- Turns a harness cable's pull into the thumb's pinch in a prosthetic hand. Datum: its pivot.
- Pivot: a pressed-in bushing, 7.97 mm outside. The slot is 9.6 mm wide, with a 1.6 mm washer on each side and, on one side, a wave washer 14 mm across and 0.6 mm high at work.
- Cable: up to 267 N towards the wrist, by a 4.76 mm ball on a 2 mm neck that swings 13° each way. Travel at most 60 mm for a 60.5° swing.
- Thumb: the pad meets the fingers 80 mm from the pivot. A pinch of 45 N is wanted from 100 N of cable, while the return cord takes 480 N mm. A soft thumb is pushed on with glue and must stay on.
- Return cord: 4 mm, clamped here by a 6-32 UNC set screw; it leaves towards a hole 15.5 mm to the back and 21.5 mm below.
- Wet use; 400 a year.

Travel and pinch fix the cable arm between them. With the ball seat 49.6 mm from the pivot, 60.5° takes 2 × 49.6 × sin 30.25° = 50 mm of cable. When shut, the pull acts at 46 mm, and 100 N gives (4600 − 480)/80 = 51.5 N before friction.

One flat outline in 6.35 mm plate holds arm, hub and a tang reaching about 75 mm, so most of it is milled in one set-up. The arm tapers with its load, at about 145 MPa, which 7075-T6 carries three times over. Bare, it would pit in wet use, so the lever is anodised.

The tip is slit 3.175 mm wide for the neck and has a 4.86 mm ball seat, flared underneath for the swing. Glue holds the soft thumb on the tang, and a barb and a hook key into it.

The cord enters a 4.2 mm hole, wraps a half-round heel of 3 mm radius, and is clamped by a set screw from below. A recess 0.55 mm deep in the hub houses the wave washer.

The part in CadQuery (millimetres):

```python
"""Thumb lever, drawn about its pivot with the cable arm along x and the tang along y.

In the hand x points to the back, and rises 3.5 degrees from level with the thumb shut, 64 with it wide open.
"""

import math
import cadquery as cq

WAVE_SEAT_D, WAVE_SEAT_DEPTH = 14.4, 0.55  # in the hub, under a wear washer
LEVER_T, LEVER_EDGE = 6.35, 0.3
HUB_BORE = 7.94
HEEL_X, HEEL_Y, HEEL_R = -9, -15.5, 3  # a half round, which the cord wraps
HEEL_TOP = -9.4
TIP_X, TIP_Y, TIP_R = 44.5, -22, 5.2
HEEL = [(HEEL_X, 3.5, 3), (-3, HEEL_TOP, 1.7), (HEEL_X, HEEL_TOP, HEEL_R), (HEEL_X, HEEL_Y, HEEL_R)]  # x, y, corner radius
ARM_UNDER = (38.5, HEEL_Y, 3.5)
ARM_TOP = [(41, -11.5, 10), (11, -7.5, 8), (8, 6.5, 7)]
TANG = [(-1.5, 9, 5), (-3.2, 30, 8), (-0.8, 35.5, 1.5), (-2.2, 41, 8), (0.7, 66, 12), (4.5, 73, 1.5), (0, 76, 2), (-10, 50, 70), (-13.8, 20, 15)]
BALL_D, SEAT_D, SEAT_ANGLE = 4.76, 4.86, 45  # takes the 3/16 inch ball of a prosthetic cable terminal
FORK_W, FORK_PAST = 3.175, 1.3  # the slit runs past the seat, so that the ball's neck hangs straight with the thumb wide open
FLARE_OUT, FLARE_ANGLE = 4.1, -115  # a round groove under the seat lets the neck swing 13 degrees to each side
CORD_HOLE = 4.2
CORD_Y, CORD_DEPTH = -7.35, 16  # its hole runs into the heel, level with the top of the half round, and 5 past the set screw
SET_D = 3.5
SET_X, SET_SINK = 0, 3.9  # under the arm, off the cord's way; a straight key reaches it from the back of the hand


def way(angle):
    """Unit vector at that angle from x, in degrees."""
    return cq.Vector(math.cos(math.radians(angle)), math.sin(math.radians(angle)), 0)


def lever_outline():
    """Heel, cable arm with its cranked round tip, hub and tang."""
    centre = cq.Vector(TIP_X, TIP_Y, 0)

    def touch(corner, side):
        """Where a line from that corner runs into the round tip."""
        out = cq.Vector(corner[0], corner[1], 0) - centre
        angle = math.atan2(out.y, out.x) + side * math.acos(TIP_R / out.Length)
        return centre + way(math.degrees(angle)) * TIP_R

    corners = [*ARM_TOP, *TANG, *HEEL, ARM_UNDER]
    top, under = touch(corners[0], -1), touch(corners[-1], 1)
    points = [top, *(cq.Vector(x, y, 0) for x, y, _ in corners), under]

    outline = cq.Workplane("XY").workplane(offset=-LEVER_T / 2).moveTo(top.x, top.y)
    for before, corner, after, (_, _, radius) in zip(points, points[1:], points[2:], corners):
        back, ahead = (before - corner).normalized(), (after - corner).normalized()
        setback = radius / math.tan(back.getAngle(ahead) / 2)
        start, end = corner + back * setback, corner + ahead * setback
        outline = outline.lineTo(start.x, start.y).tangentArcPoint((end.x, end.y), relative=False)
    return (
        outline.lineTo(under.x, under.y)
        .threePointArc((TIP_X + TIP_R, TIP_Y), (top.x, top.y))
        .close()
    )


SEAT_PLANE = cq.Plane(origin=(TIP_X, TIP_Y, 0), xDir=way(SEAT_ANGLE - 90), normal=way(SEAT_ANGLE))
FLARE_WAY = way(FLARE_ANGLE)
FLARE_PLANE = cq.Plane(
    origin=SEAT_PLANE.origin + FLARE_WAY * FLARE_OUT, xDir=FLARE_WAY, normal=way(FLARE_ANGLE + 90)
)
CORD_MOUTH = (HEEL_X, CORD_Y, 0)
SET_MOUTH = (SET_X, HEEL_Y, 0)
SET_DEPTH = CORD_Y - HEEL_Y  # to the axis of the cord
WAVE_Z = LEVER_T / 2 - WAVE_SEAT_DEPTH

lever = (
    lever_outline()
    .extrude(LEVER_T)
    .cut(cq.Workplane("XY").cylinder(LEVER_T, HUB_BORE / 2))
    .faces("<Z or >Z")
    .edges()
    .chamfer(LEVER_EDGE)
)

wave_seat = cq.Workplane("XY", origin=(0, 0, WAVE_Z)).circle(WAVE_SEAT_D / 2).extrude(LEVER_T)
bore_edge = cq.Solid.makeCone(
    HUB_BORE / 2, HUB_BORE / 2 + LEVER_EDGE, LEVER_EDGE, pnt=cq.Vector(0, 0, WAVE_Z - LEVER_EDGE)
)
lever = lever.cut(wave_seat).cut(cq.Workplane(obj=bore_edge))

fork = (
    cq.Workplane(SEAT_PLANE)
    .center(TIP_R - FORK_PAST, 0)
    .slot2D(2 * TIP_R + FORK_W, FORK_W)
    .extrude(2 * TIP_R, both=True)
)
seat_entry = cq.Workplane(SEAT_PLANE).circle(SEAT_D / 2).extrude(2 * TIP_R)
seat = cq.Workplane(SEAT_PLANE).sphere(SEAT_D / 2)
flare = (
    cq.Workplane(FLARE_PLANE)
    .center(TIP_R / 2, 0)
    .slot2D(TIP_R + BALL_D, BALL_D)
    .extrude(TIP_R + 1, both=True)
)
lever = lever.cut(fork).cut(seat_entry).cut(seat).cut(flare)

lever = (
    lever.copyWorkplane(cq.Workplane("ZY", origin=CORD_MOUTH))
    .hole(CORD_HOLE, CORD_DEPTH)
    .copyWorkplane(cq.Workplane("XZ", origin=SET_MOUTH))
    .cskHole(SET_D, SET_SINK, 90, SET_DEPTH)
)

result = lever
```
